- Bearing for a tilting shaft where it passes through an aluminium post, on a toy car.
- Datum: the post's outer face, on the shaft's axis.
- Post: 8 mm thick, anodised, with a plain 7 mm hole right through.
- Shaft: steel hexagon, 4 mm across flats, pushed through before this part goes on from outside.
- From the inner face, a 6.8 mm spigot of a gear fills the first 1.7 mm of the hole on one side of the car.
- Outside, a 9 mm set collar is locked on the shaft. It should leave 0.3 mm of end play at the post.
- Motion: 30 degrees to and fro, at 16 degrees a second.
- Radial load: up to about 55 N when the lift is driven against its stop.
- No lubrication, indoor dust.
- 60,000 a year, two in each car.

A hexagon can't run in a round hole without wearing it at six corners. So the bush turns with the shaft, and its round outside runs in the post. Acetal does that dry against anodised aluminium.

The body is 6 mm long and tapers for the mould, from 6.9 mm at the flange to 6.77 mm at its inner end. With the end play, 5.7 mm of it lies in the hole, which leaves 0.6 mm to the gear's spigot. Spread over that length, 55 N would give 55 / (6.9 x 5.7) = 1.4 MPa. But the taper lets a new bush bear only near the post's outer face. On a band 1 mm long the pressure is 55 / (6.9 x 1) = 8 MPa, still far below acetal's yield at about 65 MPa, and the face slides at only 1 mm/s. The band widens as the bush wears in.

A flange of 9 mm, 1 mm thick, keeps the steel collar off the post and matches its diameter. The hexagon hole tapers from 4.3 mm inside to 4.15 mm at the flange. It slips over the shaft's end easily and fits closely once home, and the taper lets the moulding core pull out. The part is parted and gated at its flange, away from the running face.

The model, in build123d:

```python
"""Shaft bush. z runs outward along the shaft; z = 0 is the flange's inner face, 0.3 mm outside the post's outer face."""

import math
from build123d import *

DRAFT, RIB_DRAFT = 1.0, 0.6
BEAM_T = 8
SHAFT_AF = 4
BUSH_D = 7
BUSH_FLANGE = 9
BUSH_FLANGE_T = 1
BASE = (Align.CENTER, Align.CENTER, Align.MIN)
CUT = Mode.SUBTRACT


def tan(degrees):
    return math.tan(math.radians(degrees))


def bosses(places, z0, z1, d, mode=Mode.ADD, draft=RIB_DRAFT, on=Plane.XY):
    """Round bosses of diameter d at z0, which narrow toward z1."""
    h = abs(z1 - z0)
    with Locations(*[Plane(on.from_local_coords((x, y, z0)), on.x_dir, on.z_dir * (z1 - z0)) for x, y in places]):
        if draft:
            Cone(d / 2, d / 2 - h * tan(draft), h, align=BASE, mode=mode)
        else:
            Cylinder(d / 2, h, align=BASE, mode=mode)


def pins(places, z0, z1, d, on=Plane.XY):
    bosses(places, z0, z1, d, Mode.ADD, 0, on)


def prism(face, height, angle):
    with BuildPart() as part:
        extrude(face, amount=abs(height), dir=(0, 0, 1))
        if angle:
            draft(part.faces().filter_by(Plane.XY, reverse=True), Plane.XY, angle)
        if height < 0:
            mirror(about=Plane.XY, mode=Mode.REPLACE)
    return part.part


def drafted(sketch, z0, z1, mode=Mode.ADD, draft=DRAFT, on=Plane.XY):
    """The sketch, true to size at z0, narrowing toward z1."""
    add([on.offset(z0) * prism(face, z1 - z0, draft) for face in sketch.faces()], mode=mode)


def hexagon(across, turn=0):
    with BuildSketch() as sketch:
        RegularPolygon(across / 2, 6, major_radius=False, rotation=turn)
    return sketch.sketch


O = [(0, 0)]

with BuildPart() as part:
    pins(O, 0, BUSH_FLANGE_T, BUSH_FLANGE)
    bosses(O, 0, -BEAM_T + 2, BUSH_D - 0.1)
    drafted(hexagon(SHAFT_AF + 0.3), -BEAM_T + 2, BUSH_FLANGE_T, CUT, RIB_DRAFT)

result = part.part
```
